Six identical cord wheels lead the drive cord through a wrist-powered child's hand, so 240 a year are needed. The wearer's wrist is weak, and friction here is lost grip.

Each wheel turns on a fixed 2 mm stainless pin. It sits in a nylon pocket 3.8 mm wide, whose wall follows a 5.3 mm radius about the pin wherever the cord wraps. The cord is a 0.8 mm braid. It turns through as much as half a circle with 19 N in each leg, so the pin bears 38 N. It may arrive up to 8 degrees out of the wheel's plane, and its centre line should run at a radius of 4 mm. It must never get between wheel and pocket.

The motion is slow and back and forth, a fraction of a second to a second for each stroke. There is sweat and soapy water, and no one will oil it.

Acetal runs dry on stainless steel and takes up little water. I turn the wheel from rod in one chucking, so that groove and bore run true; at this small size a printed groove would be rough on the cord.

The wheel is 10 mm in diameter and 3.2 wide. That leaves 0.3 mm round the rim, and 0.6 beside it even when the wheel lies against one wall. Both are less than the 0.8 mm cord.

The groove is 1.4 deep and 2 wide, with a round floor of 1 mm radius. The cord's centre then runs at 5 - 1.4 + 0.4 = 4 mm. Between leaving the floor and passing the rim it travels about 3 mm, so 8 degrees shifts it 0.4 mm sideways; it has 0.6 before it touches a flange.

The bore is 2.2 mm for free running. One end of the bore is chamfered by 0.4 mm, which leaves 2.8 mm to bear on the pin. 38 N on 2 × 2.8 mm is 6.8 MPa, acceptable for acetal at this slow speed.

The part in CadQuery (millimetres):

```python
"""Sheave."""

import cadquery as cq

LEAD_IN = 0.4
DOWEL_FREE = 2.2
SHEAVE_D, SHEAVE_T, SHEAVE_GROOVE, SHEAVE_FLANGE = 10, 3.2, 1, 1.4  # its groove has that radius, and is so deep

groove = (
    cq.Workplane("XZ")
    .pushPoints([(SHEAVE_D / 2, 0)])
    .slot2D(2 * SHEAVE_FLANGE, 2 * SHEAVE_GROOVE)
    .revolve(360, (0, 0), (0, 1))
)

sheave = (
    cq.Workplane("XY")
    .cylinder(SHEAVE_T, SHEAVE_D / 2)
    .cut(groove)
    .faces(">Z")
    .workplane(origin=(0, 0, 0))
    .cskHole(DOWEL_FREE, DOWEL_FREE + 2 * LEAD_IN, 90)
)

result = sheave
```
